Two steel walls, 2 mm thick with inner faces 25.6 mm apart, form the frame of a circuit breaker's mechanism, and one part between them must stop two levers. When the breaker trips, a lever 1.5 mm thick strikes it midway and then leans on it with up to 110 N; when it is switched on, the two legs of the handle's yoke come to rest against it, 11.1 to 12.6 mm from the middle. The nearest edge of the walls is 4.2 mm from its centre, a neighbouring pivot 4.3 mm across is centred 6.7 mm away, and there is 1 mm of room outside each wall. The holes can follow the part; 200,000 a year.

A single round pin across both walls can stop the middle lever and both yoke legs, and it ties the walls together.

The steady load bends it as a beam of 27.6 mm between wall centres: 110 × 27.6/4 = 759 Nmm. At 4 mm diameter that is 121 MPa. At 3 mm it would be 286 MPa, with little left in soft steel for the blow of each trip. A 4.1 mm hole still leaves about 2.1 mm of metal to the wall's edge. The blow itself remains to be tested.

With 1 mm outside the walls there is no room for a nut. One end has a headed rim 5.6 mm across and 0.6 mm high; the other is riveted over to 5 mm across and 0.5 mm high. Riveting wants a soft end, so the pin is cold headed from C10C and zinc plated.

CAD program (FreeCAD, mm):

```python
"""Stop pin."""

import math

import FreeCAD as App
import Part
from FreeCAD import Vector

STUD_D = 4
FRAME_T = 2
FRAME_X = 12.8


def pin(*steps):
    """A round piece along z, from (diameter, start, end) of each step."""
    pieces = [
        Part.makeCylinder(d / 2, abs(end - start), Vector(0, 0, min(start, end)))
        for d, start, end in steps
    ]
    return pieces[0].multiFuse(pieces[1:]).removeSplitter()


HEAD_RIM, HEAD_H, PEEN_RIM, PEEN_H = 0.8, 0.6, 0.5, 0.5


def tail(d, face, riveted):
    """The end of a rivet beyond a face, as set or as headed."""
    peened = d + 2 * PEEN_RIM
    width, height = (peened, PEEN_H) if riveted else (d, PEEN_H * (peened / d) ** 2)
    return width, face, face + math.copysign(height, face)


riveted = True
d = STUD_D
half = FRAME_X + FRAME_T

result = pin((d + 2 * HEAD_RIM, half, half + HEAD_H), (d, -half, half), tail(d, -half, riveted))
Part.show(result)
```
